Design the plate that closes the left end of a measuring machine's cross beam. It ties beam and cover rails together, ends a bellows, and holds the damper that stops a carriage of 56 kg at 0.5 m/s within 10 mm, even while its drive still pushes with 200 N.

Datum: y rearward from the legs' front faces, z up from the beam's underside.
- Beam: M6 threads at (55, 9), (190, 9), (-1, 115), (210, 334).
- Front rail: M5 at (-198, 50), (-199, 85). Top rail: M5 at (85, 384), (98, 398).
- Damper: body M12 x 1, at (40, 60), set along its thread.
- Two M6 posts for an outer cap, at (-76, 74) and (167, 383).

The covers' outside runs up y = -210 from z = 39 to 110, then back at 45 degrees to z = 415; the plate stays within it. Below z = 39 only y = 0 to 259 is free. The bellows needs a flat face just under the slope.

Everything meets this plate in one plane, so it is a flat profile, laser cut from 5052 sheet, then drilled and tapped in a jig. Its outline keeps 1 mm inside the covers along nose, slope and top. Below z = 40 it narrows to the beam's width, y = 2 to 257.

The damper sets the thickness. The carriage brings ½ x 56 x 0.5² = 7 J, which over 10 mm is 700 N; the drive's push makes it 900 N. The damper sits almost between the screws at (55, 9) and (-1, 115), so the plate bends between them with about 27 N m. A strip 60 wide, less the 12 mm hole, sees about 53 MPa at 8 mm thick. That is low for 5052.

Eight millimetres also gives the damper eight turns of its 1 mm thread, and the cap's posts a full M6 thread. Rails and beam have plain clearance holes. The edges are broken by 0.3, since fitters handle the plate bare.

The model, in FreeCAD:

```python
"""Left end plate."""

import math
import FreeCAD as App
import Part
from FreeCAD import Vector

END_PLATE_T = 8
X_DAMPER_D = 12
BEAM_X = (-28, 1850)
BEAM_REAR = 257
PLINTH_Y = 2
PLINTH_T = 18
NOSE_Y = -10
UNDER_Z = 95
APEX_Z = 343
KNEE_Y = -210
KNEE_Z = 110
SLANT = 45
RAIL_Z = 39
COVER_TOP = 415
BEAM_CAP_POSTS = [(-76, 74), (167, 383)]
X_DAMPER_AT = (40, 60)
X = Vector(1, 0, 0)
CLEAR = {3: 3.4, 4: 4.5, 5: 5.5, 6: 6.6, 8: 9, 12: 13.5}
EDGE_BREAK = 0.3  # on the cut edges of sheets that a hand meets


def sin(angle):
    return math.sin(math.radians(angle))


def cos(angle):
    return math.cos(math.radians(angle))


def contour(corners, x):
    """A closed wire through corners (y, z) or (y, z, radius)."""
    points, stops = [Vector(x, c[0], c[1]) for c in corners], []
    for k, corner in enumerate(corners):
        here, radius = points[k], corner[2] if len(corner) > 2 else 0
        if not radius:
            stops.append([here])
            continue
        back = (points[k - 1] - here).normalize()
        ahead = (points[(k + 1) % len(points)] - here).normalize()
        half = back.getAngle(ahead) / 2
        run = radius / math.tan(half)
        middle = (back + ahead).normalize() * (radius / math.sin(half) - radius)
        stops.append([here + back * run, here + middle, here + ahead * run])
    edges = []
    for stop, following in zip(stops, stops[1:] + stops[:1]):
        if len(stop) == 3:
            edges.append(Part.Arc(*stop).toShape())
        if (following[0] - stop[-1]).Length > 1e-6:
            edges.append(Part.LineSegment(stop[-1], following[0]).toShape())
    return Part.Wire(edges)


def break_edges(sheet, size):
    """Chamfers a sheet's outline on both faces, but not its corners across the thickness; size 0 leaves it as the laser cuts it."""
    if not size:
        return sheet
    return sheet.makeChamfer(size, [e for e in sheet.Edges if e.BoundBox.XLength < END_PLATE_T / 2])


def slope(u, v, *radius):
    """The (y, z) of a place on the slope."""
    return (KNEE_Y + u * cos(SLANT) - v * sin(SLANT), KNEE_Z + u * sin(SLANT) + v * cos(SLANT), *radius)


def slope_at_y(y, v, *radius):
    return slope((y - KNEE_Y + v * sin(SLANT)) / cos(SLANT), v, *radius)


def slope_at_z(z, v, *radius):
    return slope((z - KNEE_Z - v * cos(SLANT)) / sin(SLANT), v, *radius)


def bores(points, d):
    """Cylinders of diameter d through the plate at each (y, z)."""
    start = BEAM_X[0] - END_PLATE_T - 0.1
    return [Part.makeCylinder(d / 2, END_PLATE_T + 0.2, Vector(start, y, z), X) for y, z in points]


BEAM_PORTS = [(55, PLINTH_T / 2), (190, PLINTH_T / 2), (NOSE_Y + 9, UNDER_Z + 20), (210, APEX_Z - PLINTH_T / 2)]
FRONT_RAIL_PORTS = [(KNEE_Y + 12, RAIL_Z + 11), (KNEE_Y + 11, RAIL_Z + 46)]
TOP_RAIL_PORTS = [slope(402, -15), slope(422, -14)]


def end_plate_holes():
    return (bores(BEAM_PORTS, CLEAR[6]) + bores(FRONT_RAIL_PORTS + TOP_RAIL_PORTS, CLEAR[5])
            + bores(BEAM_CAP_POSTS, 6) + bores([X_DAMPER_AT], X_DAMPER_D))


outline = [
    (KNEE_Y + 1, RAIL_Z + 1, 6),
    (PLINTH_Y, RAIL_Z + 1, 4),
    (PLINTH_Y, 0, 2),
    (BEAM_REAR, 0, 2),
    (BEAM_REAR, COVER_TOP - 1, 20),
    slope_at_z(COVER_TOP - 1, -1, 10),
    slope_at_y(KNEE_Y + 1, -1, 10),
]
part = Part.Face(contour(outline, BEAM_X[0])).extrude(X * -END_PLATE_T)
part = break_edges(part, EDGE_BREAK)
result = part.cut(end_plate_holes())
Part.show(result)
```
